- Carries the main circuit board of a handheld tool over its battery, which slides out lengthwise beneath it.
- Datum: tops of the case's four screw bosses, z = 0. Centre of the board x = y = 0, battery sliding along y (mm).
- Bosses at x = ±40, y = ±40, for 2.9 mm tapping screws.
- Battery: x = ±28.5, top at z = 21.5, long edges rounded by 4.
- Board: 94 x 94, M3 fixing points at x = ±22, y = ±30, underside at z = 30.2 so that its USB socket meets the case window.
- Case walls stand 91.6 apart at boss level.
- 2,500 a year.

The battery must pass underneath, so the tray is a bridge. Its top plate lies 0.7 mm above the battery and its legs stand 58 mm apart, 0.5 mm clear on each side. The feet turn outward to the bosses and end 90 mm apart, inside the case walls.

I choose 1.5 mm 5052-H32 aluminium, laser cut and folded. It needs four plain bends and no mould, which suits this volume. The sides are cut away in the middle, which leaves four legs 23 mm long, one at each boss. Inside bends of 1.5 mm clear the battery's rounded edges.

The plate takes four clinched M3 standoffs, 8 mm long, in 4.2 mm holes. Measured from the plate's underside at z = 22.2, they bring the board to 30.2. The 3.8 mm foot holes lie well clear of the bends.

The standoffs set the length of the side cuts. With legs of only 14 mm, the cuts would be 66 mm long and pass the standoffs 4 mm from hole centre to edge, where an M3 clinch standoff needs about 6, so the edge would bulge and the grip suffer. I end the cuts at y = ±24, 48 mm long, which leaves 7.2 mm. The foot holes are at y = ±40, over the bosses, and so not in the middle of the legs.

CAD program (OpenSCAD, mm):

```openscad
// Board tray. z = 0 lies 10 mm below the tops of the screw bosses, which are at FLOOR_BOSS.

$fn = 96;

FLOOR_BOSS = 10;
BOARD_SIZE = 94;
TRAY_SHEET = 1.5;
TRAY_Z = 32.2;
TRAY_HALF = 29;
TRAY_FOOT = 45;
TRAY_LEG = 23;  // legs this long keep the side cuts clear of the standoffs
STANDOFF_HOLE = 4.2;
TRAY_HOLE = 3.8;
BOARD_HOLES = [for (x = [-22, 22], y = [-30, 30]) [x, y]];
TRAY_HOLES = [for (x = [-40, 40], y = [-40, 40]) [x, y]];

t = TRAY_SHEET;
top = TRAY_Z + TRAY_SHEET;
eps = 0.01;

function arc(centre, r, from, to, steps = $fn / 4) =
    [for (i = [0 : steps])
        let (a = from + (to - from) * i / steps)
        centre + r * [cos(a), sin(a)]];

module half_profile() {
    top_bend = [TRAY_HALF - t, top - 2 * t];
    foot_bend = [TRAY_HALF + 2 * t, FLOOR_BOSS + 2 * t];

    polygon(concat(
        [[0, TRAY_Z]],
        arc(top_bend, t, 90, 0),
        arc(foot_bend, 2 * t, 180, 270),
        [[TRAY_FOOT, FLOOR_BOSS], [TRAY_FOOT, FLOOR_BOSS + t]],
        arc(foot_bend, t, 270, 180),
        arc(top_bend, 2 * t, 0, 90),
        [[0, top]]
    ));
}

module gap() {
    width = BOARD_SIZE - 2 * TRAY_LEG;
    translate([TRAY_HALF - 2 * t, -width / 2, -top - 1])
        cube([20, width, 2 * top + 2]);
}

module holes(points, d) {
    for (p = points)
        translate([p[0], p[1], FLOOR_BOSS - eps])
            cylinder(d = d, h = top - FLOOR_BOSS + 2 * eps);
}

difference() {
    rotate([90, 0, 0])
        linear_extrude(height = BOARD_SIZE, center = true)
            union() {
                half_profile();
                mirror([1, 0]) half_profile();
            }

    gap();
    mirror([1, 0, 0]) gap();

    holes(BOARD_HOLES, STANDOFF_HOLE);
    holes(TRAY_HOLES, TRAY_HOLE);
}
```
